Fingers and chips must be kept out of a belt drive on a router; this cover is to do that, mounted on the flat plate behind the pulleys. From the pinion axis, x along and y up toward the rack: the large pulley, 99 mm across, is on the axis; the small one, 35 mm across, is 94.6 mm away at 25° upward and shifts 2 mm either way. Both end 30 mm from the plate. The pinion, 33 mm across its tips, continues from there to 50 mm. It meshes with a rack whose face is 35 mm from the plate and whose tooth tips lie 13.5 mm above the axis; the plate, with all it carries, can swing 1.5 mm away from the rack. The plate ends 41 mm below the axis. Screws of 3.5 mm come through it at (63, -23) and (10, 62). A beam's side stands 54 mm from the plate. 80 a year.

The cover is a thin curved tub with a collar, which would need a mould or several joined pieces. For 80 a year I sinter it in PA12 in one piece.

- Tub: 2.5 mm walls follow the belt, 54 mm round the large pulley's axis and 24 mm round the small one's. That leaves about 4 mm at every belt setting. It is 31 mm deep inside, 1 mm more than the pulleys, with a 1.5 mm floor. The plate closes its open side, but a plate that ends 41 mm below the axis leaves a 13 mm strip open to fingers, and the pulley turns 8 mm past that edge. A lip on the cover can't close the strip, because the pulley would no longer pass into the tub. So I ask the plate's designer to enlarge the plate to at least 57 mm from the axis all round the large pulley. The tub's wall ends at 56.5 mm, so this closes it. The plate's outline in the model below has this size. The drive must not run with the smaller plate.
- Pinion: it passes through a 44 mm hole in the floor. A round hood continues to 48 mm from the plate and covers all but the last 2 mm of the teeth.
- Rack: the hood is cut away from 11 mm above the axis. The pinion's roots, 13.1 mm from the axis, keep the rack's tips from coming any lower, so over 2 mm remains. The tub's floor ends 32.5 mm from the plate and clears the rack's face by 2.5 mm.
- Fixing: two 9 mm bosses outside the wall have 2.7 mm pilot holes, in which the screws cut their own threads.

The model, in CadQuery:

```python
"""X belt guard. The plate's face is z = 0 and the pulleys lie below it. x and y run opposite to the brief's, so the rack is toward -y."""

import math
import cadquery as cq

BOTH = (-1, 1)
TAPPING_PILOT = 2.7
MODULE = 1.5
PINION_TEETH = 20
PINION_W = 18
PINION_R = MODULE * PINION_TEETH / 2
BELT_CENTRES = 94.6
PULLEY_L = 28
PULLEY_GAP = 2
PINION_Z = -2 * PULLEY_GAP - PULLEY_L - PINION_W
SWING_LIFT = 1.5  # the pinion can swing so far from its rack; here it is added as spare room at the rack
X_DRIVE = dict(lean=-25, guard=[(63, 23), (10, -62)])
BELT_ROOM, GUARD_WALL, GUARD_FLOOR, GUARD_GAP, GUARD_BOSS, PINION_ROOM = (54, 24), 2.5, 1.5, 1, 9, 22  # radii round the pulleys and the pinion


def belt_outline(motor, large, small):
    """Round a circle about each pulley."""
    x, y = motor
    ahead = math.atan2(y, x)
    slant = math.acos((large - small) / math.hypot(x, y))

    def on_circle(centre, r, angle):
        return centre[0] + r * math.cos(angle), centre[1] + r * math.sin(angle)

    a, b = ([on_circle(centre, r, ahead + s * slant) for s in BOTH] for centre, r in (((0, 0), large), (motor, small)))
    return (
        cq.Workplane("XY")
        .moveTo(*a[0])
        .threePointArc(on_circle((0, 0), large, ahead + math.pi), a[1])
        .lineTo(*b[1])
        .threePointArc(on_circle(motor, small, ahead), b[0])
        .close()
    )


def motor_spot(drive):
    lean = math.radians(drive["lean"])
    return BELT_CENTRES * math.cos(lean), BELT_CENTRES * math.sin(lean)


def belt_guard(motor, bosses, deep):
    """A tub under z = 0, so deep inside, through whose floor the pinion passes."""
    high = deep + GUARD_FLOOR
    return (
        belt_outline(motor, *[r + GUARD_WALL for r in BELT_ROOM]).extrude(-high)
        .union(cq.Workplane("XY").pushPoints(bosses).circle(GUARD_BOSS / 2).extrude(-high))
        .cut(belt_outline(motor, *BELT_ROOM).extrude(-deep))
        .cut(cq.Workplane("XY").circle(PINION_ROOM).extrude(-high))
        .cut(cq.Workplane("XY").pushPoints(bosses).circle(TAPPING_PILOT / 2).extrude(-high))
    )


motor, deep = motor_spot(X_DRIVE), PULLEY_GAP + PULLEY_L + GUARD_GAP
guard = belt_guard((-motor[0], motor[1]), [(-x, y) for x, y in X_DRIVE["guard"]], deep)

# hood round the pinion, up to the rack
hood_h = PINION_Z + PULLEY_GAP + deep
rack_y = MODULE + SWING_LIFT + GUARD_GAP - PINION_R
hood = (
    cq.Workplane("XY", origin=(0, 0, -deep))
    .circle(PINION_ROOM + GUARD_WALL)
    .circle(PINION_ROOM)
    .extrude(hood_h)
    .cut(
        cq.Workplane("XY", origin=(0, rack_y - PINION_ROOM / 2, -deep))
        .rect(3 * PINION_ROOM, PINION_ROOM)
        .extrude(hood_h)
    )
)

result = guard.union(hood)
```
